Hirers bring their own action cameras, 160 g with the standard foot: two 3 mm fingers with 15 mm round ends and an M5 cross bolt. We need the piece that carries one above a drone's nose and spares it the motors' buzz.

Datum: centre line, y aft, z up. Two 4 mm hexagonal bars run across at (y, z) = (−94, 41.5) and (−70.5, 41.5), between walls at x ±11.5. The bolt's axis is to be at (−70.5, 54.2).

The top plate, z 46.5 to 49, has a notch 20.4 mm wide that ends at y −61.8. The pilot's camera swings below, so stay above z 36.5 and behind y −101.

At full throttle the camera pulls with 13 N, about 25 mm above the bolt, and its angle must not slip. The bolt is 20 mm long, with a 9.5 mm head and a nut 8 mm across flats and 4.7 mm high. 1,500 a year.

Soft TPU damps the buzz and lets the bolt close the lugs on the camera's fingers. The piece is injection moulded, parted through the bars' axes, with side slides for the cross holes.

Three lugs take the two fingers: the middle one is 3 mm thick and the gaps are 3.2 mm at the bolt. The camera needs 13 x 25 = 0.32 N m to keep its angle. About 125 N from the bolt, on four faces at some 5 mm radius, gives several times that, to be tested.

The nut's pocket is a hexagon 7.7 mm across flats, so it grips the nut while the bolt turns. A round seat on the other side takes the head.

The bars' sockets are hexagons too, 0.2 mm tight, which stops bars and mount from turning on each other. The body is 19.4 mm wide to pass the notch, and collars round the bars reach out to the walls and centre it.

The front ramps up to the lugs, so branches slide over. A pocket from below thins the sole.

CAD program (build123d, mm):

```python
"""Camera mount. Three ramped lugs on a sole that hangs on both hexagonal bars, the braces."""

import math
from build123d import *

M5_HOLE = 5.3
DRAFT = 1
SOFT_GRIP, LIGHT_GRIP = 0.3, 0.2  # how much a TPU piece is tight across what it grips


def paired(*places):
    """Each place and its mirror image across the centre plane."""
    return [(side * x, y) for x, y in places for side in (1, -1)]


BRACE_AF = 4
BRACE_Z = 41.5
BRACE_YS = (-94, -70.5)
CAGE_HALF = 11.5
MOUNT_HALF = 9.7
LUG_AXIS = (-70.5, 54.2)
LUG_R, LUG_T, LUG_GAP = 7.5, 3, 3.2
LUG_FLOOR = LUG_AXIS[1] - LUG_R - 0.3
MOUNT_NOSE_Y, MOUNT_BROW = -98, (-92, 47.3)
MOUNT_SLOT_Y = -88
SLEEVE_R = 3.8
BOSS_R = 6.1
COLLAR_R = 3.1  # the collars reach the walls
MOUNT_POCKET = (15.5, 15, 3.2)  # cored from below
LUGS_HALF = 1.5 * LUG_T + LUG_GAP
CLAMP_NUT_AF = 8
HEAD_SEAT_D = 9.8
ON_TOP = (Align.CENTER, Align.CENTER, Align.MIN)


def rounded(corners, plane=Plane.XY, grow=0):
    """A closed outline through (x, y, corner radius)."""
    with BuildSketch() as sketch:
        Polygon(*[c[:2] for c in corners], align=None)
        for x, y, radius in corners:
            if radius:
                fillet(sketch.vertices().sort_by_distance((x, y, 0))[0], radius)
        if grow:
            offset(amount=grow)
    face = sketch.face()
    return plane * (face if face.normal_at().Z > 0 else -face)


def both_sides(half):
    """The corners of an outline that is symmetric about the y axis."""
    return [*half, *[(-x, y, r) for x, y, r in reversed(half)]]


def drafted_slab(half_width, y0, y1, z, height):
    """A block on the centre line that narrows away from z."""
    with BuildPart() as slab:
        extrude(rounded(both_sides([(half_width, y0, 0), (half_width, y1, 0)]), Plane.XY.offset(z)), amount=height, taper=0.6)
    return slab.part


def clamp_seat(side):
    """The floor of the round seat for the bolt's head on the left, or of the nut's pocket on the right."""
    with BuildSketch(Plane.YZ.offset(side * LUGS_HALF)) as seat:
        with Locations(LUG_AXIS):
            if side > 0:
                Circle(HEAD_SEAT_D / 2)
            else:
                RegularPolygon((CLAMP_NUT_AF - SOFT_GRIP) / 2, 6, major_radius=False)
    return seat.sketch


def mount_bores():
    """The sections of the braces' sockets and of the clamp bolt's hole."""
    with BuildSketch(Plane.YZ) as bores:
        with Locations(*[(y, BRACE_Z) for y in BRACE_YS]):
            RegularPolygon((BRACE_AF - LIGHT_GRIP) / 2, 6, major_radius=False, rotation=30)
        with Locations(LUG_AXIS):
            Circle(M5_HOLE / 2)
    return bores.sketch


y, z = LUG_AXIS
ramp = math.atan2(z - MOUNT_BROW[1], y - MOUNT_BROW[0]) + math.asin(LUG_R / math.dist(LUG_AXIS, MOUNT_BROW))
crest = (y - LUG_R * math.sin(ramp), z + LUG_R * math.cos(ramp))
lean = math.radians(DRAFT)
heel = (y + LUG_R * math.cos(lean), z + LUG_R * math.sin(lean))
with BuildPart() as mount:
    with BuildSketch(Plane.YZ):
        with BuildLine():
            Polyline(heel, (heel[0] + (heel[1] - BRACE_Z) * math.tan(lean), BRACE_Z), (MOUNT_NOSE_Y, BRACE_Z), (MOUNT_NOSE_Y + 0.03, BRACE_Z + 1.5), (MOUNT_NOSE_Y + 3, MOUNT_BROW[1] - 1), MOUNT_BROW, crest)
            ThreePointArc(crest, (y, z + LUG_R), heel)
        make_face()
        for brace_y in BRACE_YS:
            with Locations((brace_y, BRACE_Z)):
                Circle(SLEEVE_R)
    extrude(amount=MOUNT_HALF + 1, both=True)
    span = (MOUNT_NOSE_Y - 5, y + 20)
    add(drafted_slab(MOUNT_HALF, *span, BRACE_Z, 25) + drafted_slab(MOUNT_HALF, *span, BRACE_Z, -8), mode=Mode.INTERSECT)
    flank = [(MOUNT_SLOT_Y - 3, MOUNT_BROW[1] + 0.2, 0), (y - BOSS_R - 3, MOUNT_BROW[1] + 0.8, 2), (y - BOSS_R + 0.8, z + BOSS_R, 4.5), (y + BOSS_R - 0.3, z + BOSS_R, 4.5), (y + BOSS_R, LUG_FLOOR, 0),
             (y + 12, LUG_FLOOR, 0), (y + 12, z + 12, 0), (MOUNT_SLOT_Y - 3.4, z + 12, 0)]
    for side in (1, -1):
        face = Plane((side * LUGS_HALF, 0, z), x_dir=(0, 1, 0), z_dir=(1, 0, side * math.tan(lean) / 1.7))
        extrude(rounded([(u, v - z, r) for u, v, r in flank], face), amount=4 * side, mode=Mode.SUBTRACT)
    with BuildSketch(Plane.XY.offset(BRACE_Z)):
        with Locations((0, sum(BRACE_YS) / 2)):
            RectangleRounded(*MOUNT_POCKET[:2], 1.5)
    extrude(amount=MOUNT_POCKET[2], taper=3, mode=Mode.SUBTRACT)
    with BuildSketch(Plane.XY.offset(LUG_FLOOR)):
        with Locations(*paired(((LUG_T + LUG_GAP) / 2, MOUNT_SLOT_Y))):
            Rectangle(LUG_GAP - 0.15, 30, align=(Align.CENTER, Align.MIN))
    extrude(amount=2 * LUG_R + 1, taper=-0.55, mode=Mode.SUBTRACT)
    with Locations(*[Location((side * (MOUNT_HALF - 0.5), brace_y, BRACE_Z), (0, 90 * side, 0)) for side in (1, -1) for brace_y in BRACE_YS]):
        Cylinder(COLLAR_R, CAGE_HALF - MOUNT_HALF + 0.5, align=ON_TOP)
    extrude(mount_bores(), amount=CAGE_HALF, both=True, mode=Mode.SUBTRACT)
    for side in (1, -1):
        extrude(clamp_seat(side), amount=3 * side, mode=Mode.SUBTRACT)

result = mount.part
```
